Twelve wound coils of a servo motor sit on the teeth of an inner stator pack, which is built from this sheet. The pack is 29 mm long; each sheet lies inside its own 0.5 mm yoke sheet, and a different sheet ends the pack. Measured from the axis, the rotor has a radius of 15 mm and needs 0.5 mm of air. The closed yoke has twelve notches, 30° apart and 4.4 wide; their flanks start at 26.3 and rise at 30° into a nose of 3.8 radius. The yoke is put on at 150 °C and must grip when cold. Bobbins with a window 4.47 wide at its narrowest are pushed on from outside, and must stop at 16.3. The field alternates at up to 333 Hz, and peak torque is 1.91 N m. We need 1.71 million sheets a year, from dies that hold 0.01 mm.

A sheet that carries alternating flux and is needed by the million is stamped, here from 0.5 mm M400-50A, to match the yoke sheet for sheet.

The bore is 31 mm. Teeth are straight and 4.4 wide, so a wound bobbin slides on; shoes 6 wide stop it at 16.3. Bridges only 0.5 thick join the shoes. They hold the star in one piece, yet saturate and pass little flux from tooth to tooth.

The tooth ends repeat the notch's round-nosed wedge, with flanks and nose 0.02 further out, and so centre themselves. At 150 °C the yoke grows by 54 × 12e-6 × 130 = 0.08 mm on the diameter. That covers the 0.04 of interference and leaves about 0.04 to slide on, which a die good to 0.01 can keep.

In each tooth a 1.2 mm peg is half-sheared 0.25 high, 0.02 over the pit that it enters. The pack therefore leaves the die interlocked, without weld or glue.

CAD program (CadQuery, mm):

```python
"""Star sheet."""

import math
import cadquery as cq

SHEET_T = 0.5
TEETH, BORE_D, TOOTH_W, SHOE_AT, SHOE_W, BRIDGE_T, BRIDGE_W = 12, 31, 4.4, 16.3, 6, 0.5, 2.2
YOKE_AT = 26.3
KEY_ANGLE = 30
KEY_R = 3.8
KEY_TIGHT = 0.02
SHEET_R = 0.25
DIMPLE_D, DIMPLE_H, DIMPLE_TIGHT, STAR_DIMPLE_R = 1.2, 0.25, 0.02, 24.5
TOOTH_ANGLES, SLOT_HALF = [360 / TEETH * k for k in range(TEETH)], 180 / TEETH


def polar(r, angle):
    return r * math.cos(math.radians(angle)), r * math.sin(math.radians(angle))


def turned(corner, angle):
    """A corner (x, y) or (x, y, radius), turned about the origin."""
    c, s = polar(1, angle)
    return (corner[0] * c - corner[1] * s, corner[0] * s + corner[1] * c, *corner[2:])


def lean(length, angle):
    return length * math.tan(math.radians(angle))


def outline(corners):
    """A closed wire through corners (x, y), rounded where they are (x, y, radius)."""
    face = cq.Face.makeFromWires(cq.Wire.makePolygon([cq.Vector(*c[:2]) for c in corners], close=True))
    for radius in sorted({c[2] for c in corners if len(c) == 3}):
        spots = [c[:2] for c in corners if c[2:] == (radius,)]
        face = face.fillet2D(
            radius,
            [v for v in face.Vertices() if any(math.dist(v.toTuple()[:2], spot) < 0.001 for spot in spots)],
        )
    return face.outerWire()


STAR_DIMPLES = [polar(STAR_DIMPLE_R, angle) for angle in TOOTH_ANGLES]


def key_corners(over=0):
    """The notch in the yoke, and the tooth's end that is so much over it: a round-nosed wedge, which centres itself."""
    base, half = YOKE_AT + over / math.cos(math.radians(KEY_ANGLE)), TOOTH_W / 2
    return [(base, -half, SHEET_R), (base + lean(half, KEY_ANGLE), 0, KEY_R + over), (base, half, SHEET_R)]


def star_corners(over):
    """Twelve straight teeth on their shoes, joined at the bore by bridges so thin that they saturate."""
    shoe = [(SHOE_AT, TOOTH_W / 2, SHEET_R), (SHOE_AT, SHOE_W / 2, SHEET_R)]
    bridge = [turned((BORE_D / 2 + BRIDGE_T, y, SHEET_R), SLOT_HALF) for y in (-BRIDGE_W / 2, BRIDGE_W / 2)]
    tooth = [(x, -y, r) for x, y, r in shoe[::-1]] + key_corners(over) + shoe + bridge
    return [turned(c, angle) for angle in TOOTH_ANGLES for c in tooth]


bore = cq.Workplane("XY").circle(BORE_D / 2).extrude(SHEET_T)
dimples = cq.Workplane("XY").pushPoints(STAR_DIMPLES).circle(DIMPLE_D / 2).extrude(DIMPLE_H)
bumps = (
    cq.Workplane("XY", origin=(0, 0, SHEET_T))
    .pushPoints(STAR_DIMPLES)
    .circle((DIMPLE_D + DIMPLE_TIGHT) / 2)
    .extrude(DIMPLE_H)
)

result = (
    cq.Workplane("XY")
    .add(outline(star_corners(KEY_TIGHT)))
    .toPending()
    .extrude(SHEET_T)
    .cut(bore)
    .cut(dimples)
    .union(bumps)
)
```
